When a pool robot's pump stops, the dirt in its filter basket mustn't fall back into the pool. This valve lies on the basket's inlet, opens upward with the stream of about 8.5 m³/h and closes by itself. The inlet is a slot of 146 x 18 mm in a flat polypropylene roof, 2 mm thick and about 162 x 36 mm in size. The slot's centre line lies 3 mm to one side of the roof's middle. On the other side, 12 mm from the middle, are three 4 mm holes, 60 mm apart. The basket's walls stand 29 mm from the middle. It should go in by hand and be replaceable; leaves, grit and chlorine pass it all day. Quantity: 20,000 a year, two for each robot.

A soft sheet that bends needs no hinge pin for grit to jam. EPDM bears chlorine and is a little heavier than water, so it sinks back when the stream stops.

The sheet is 160 x 36 mm, as large as the roof, and overlaps the slot by 7 mm at the ends and 6 mm at the free edge. At 1.5 mm it bends easily in the stream, yet spans the 18 mm slot without being pushed through.

Three stems on its underside go through the holes and are its only hold, all on one side of the slot, so the other side is free to lift. Each is 3.9 mm thick, with a 5.4 mm barb behind the 2 mm roof and a tapered tip to push it through. The barbs are soft enough to strip out of a two-part mould, and to be pulled out when the flap is replaced.

The model, in FreeCAD:

```python
"""Inlet flap. Hinges on three barbed stems; the stream lifts it, and it shuts the dirt in when the pump stops."""

import FreeCAD as App
import Part
from FreeCAD import Vector

BARB = 0.7
BASKET_WALL = 2
FLAP_L = 160
FLAP_W = 36
FLAP_T = 1.5
FLAP_HOLE = 4
FLAP_STEMS = [(x, -12) for x in (-60, 0, 60)]
FLAP_CORNER = 6


def turned(*outline):
    """The solid that an outline of (radius, z) sweeps about z."""
    points = [Vector(r, 0, z) for r, z in outline]
    face = Part.Face(Part.makePolygon(points + points[:1]))
    return face.revolve(Vector(0, 0, 0), Vector(0, 0, 1), 360)


def barbed_stem(hole, wall):
    """A rubber stem from z = 0 that snaps through a hole in a wall, as (radius, z)."""
    r = hole / 2
    return [(r - 0.05, 0), (r - 0.05, wall), (r + BARB, wall), (r + BARB, wall + 0.6), (r - 1, wall + 4)]


outline = barbed_stem(FLAP_HOLE, BASKET_WALL)
stem = turned((0, 0), *[(r, -z) for r, z in outline], (0, -outline[-1][1]))

flap = Part.makeBox(FLAP_L, FLAP_W, FLAP_T, Vector(-FLAP_L / 2, -FLAP_W / 2, 0))
flap = flap.makeFillet(FLAP_CORNER, [e for e in flap.Edges if e.BoundBox.ZLength > FLAP_T / 2])
flap = flap.multiFuse([stem.translated(Vector(x, y, 0)) for x, y in FLAP_STEMS]).removeSplitter()

result = flap
Part.show(result)
```
